We have a folded stainless case, 230 x 168 mm outside with 1.2 mm walls, open at the back. It needs a rim there for a removable, gasketed cover. One per case, 3,000 a year.

Measure from the centre of the opening, x across and y up. Four tongues stand 1.2 mm proud of the wall edges, each 10 mm long and 1.2 mm thick, at (±50, 83.4) and (±42, -83.4). Ten closed M4 rivet nuts, which need 6.1 mm holes, go at (0, ±74.5), (±84, ±74.5) and (±105.5, ±42). A foam gasket of 226 x 164 mm outside must seal on the rim and needs at least 6 mm of foam inside each nut's 9.5 mm clearance hole.

A circuit board of 180 x 62 mm must pass through flat. So must a strapped battery, 142 mm wide and 75 mm high, centred at (0, -24). The case is splashed and wiped daily.

A flat blank gives the gasket one unbroken face with no joint to leak. It is laser cut from 304 stainless, 1.2 mm like the walls, then laser welded to them all round and polished with the case.

Four edge notches, 10.2 mm long and 1.3 mm deep, drop over the tongues with 0.1 mm of play a side, so the frame locates itself for welding. The outline is the case's own, 230 x 168 mm.

The opening is 188 x 126 mm with 6 mm corners. It passes the board with 4 mm at each end. The battery's lower edge, at y = -61.5, clears the opening by 1.5 mm. This leaves a rim 21 mm wide. Each nut's centre is 11.5 mm from the opening, so 11.5 - 4.75 = 6.75 mm of foam lies inside its clearance hole.

The part in OpenSCAD (millimetres):

```openscad
// Rear frame.

$fn = 96;

WIDTH = 230;
HEIGHT = 168;
SHEET = 1.2;
WELD_GAP = 0.15;
TONGUE = 10;  // they pilot the rear frame for welding
TONGUE_PLAY = 0.2;
TONGUE_PITCHES = [100, 84];  // on the upper and the lower wall
OPENING = [188, 126];
OPENING_CORNER = 6;
SCREW_INSET = 9.5;
SCREW_PITCH = 84;
SCREWS = [
    for (s = [1, -1], k = [-1, 0, 1]) [k * SCREW_PITCH, s * (HEIGHT / 2 - SCREW_INSET)],
    for (s = [-1, 1], k = [-0.5, 0.5]) [s * (WIDTH / 2 - SCREW_INSET), k * SCREW_PITCH]
];
RIVET_D = 6.1;

function tongue_places(reach) = [
    for (i = [0, 1], s = [-1, 1]) [s * TONGUE_PITCHES[i] / 2, [reach, -reach][i]]
];

module rounded_rect(size, r) {
    offset(r = r)
        square([size[0] - 2 * r, size[1] - 2 * r], center = true);
}

module opening() {
    rounded_rect(OPENING, OPENING_CORNER);
}

module sheet() {
    difference() {
        rounded_rect([WIDTH, HEIGHT], 2 * WELD_GAP);
        for (p = SCREWS)
            translate(p)
                circle(d = RIVET_D);
        opening();
    }
}

module tongues() {
    for (p = tongue_places((HEIGHT - SHEET) / 2))
        translate(p)
            square([TONGUE + TONGUE_PLAY, SHEET + TONGUE_PLAY], center = true);
}

linear_extrude(height = SHEET)
    difference() {
        sheet();
        tongues();
    }
```
